We need a cover for the mains-powered supply of a microscope lamp. The electrical parts sit on a steel chassis, 117.4 mm wide, 228 mm long and 63.7 mm high, whose front and rear plates carry the controls and sockets and must stay open to view; its long sides and top are bare. From the chassis's centre, its floor has 2.3 mm pilot holes at 50 mm to each side and 70 mm to front and rear. Rubber feet 10 mm across go under the finished box at 51 and 100 mm from the centre. Two such boxes are stacked, about 1.5 kg each, feet on top, and someone may lean on them. The cover has to be earthed through its fixings. There are two in each set, 600 a year.

The chassis already closes front, rear and floor, so the cover only has to wrap the top and the long sides. It is one strip of 1 mm steel, laser-cut, bent along four lines and powder coated.

Outside it measures 120 x 66 mm, with 0.3 mm of play beside the chassis and above it, and its 230 mm length covers the chassis by 1 mm at each end. Both lower edges turn in by 14 mm. The chassis slides in from the end and rests on these lips, and screws go up through four 3.2 mm holes into its floor. Toothed washers under their heads bite through the paint and earth the cover.

The bends have a 4 mm outside radius, which leaves 10 mm of flat lip, just enough for the feet. A stacked box then stands close to the side walls below it, and the thin top hardly bends.

The model, in OpenSCAD:

```openscad
// Supply hood.

$fn = 96;

eps = 0.01;

BOX = [120, 230, 66];
BOX_T = 1;
BOX_LIP = 14;
BOX_BEND = 3;
BOX_SCREWS = [for (x = [-50, 50], y = [-70, 70]) [x, y]];
SCREW_D = 3.2;

width = BOX[0];
depth = BOX[1];
height = BOX[2];

module rounded_rect(size, r) {
    offset(r = r) offset(delta = -r) square(size, center = true);
}

// A sheet bent to a U that opens downward, with lips turned in.
module channel(width, height, wall, bend, lip) {
    difference() {
        translate([0, height / 2]) difference() {
            rounded_rect([width, height], bend + wall);
            rounded_rect([width - 2 * wall, height - 2 * wall], bend);
        }
        translate([-(width / 2 - lip), -eps])
            square([width - 2 * lip, wall + 2 * eps]);
    }
}

difference() {
    rotate([90, 0, 0])
        linear_extrude(depth, center = true)
            channel(width, height, BOX_T, BOX_BEND, BOX_LIP);

    for (p = BOX_SCREWS)
        translate([p[0], p[1], -eps])
            cylinder(d = SCREW_D, h = BOX_T + 2 * eps);
}
```
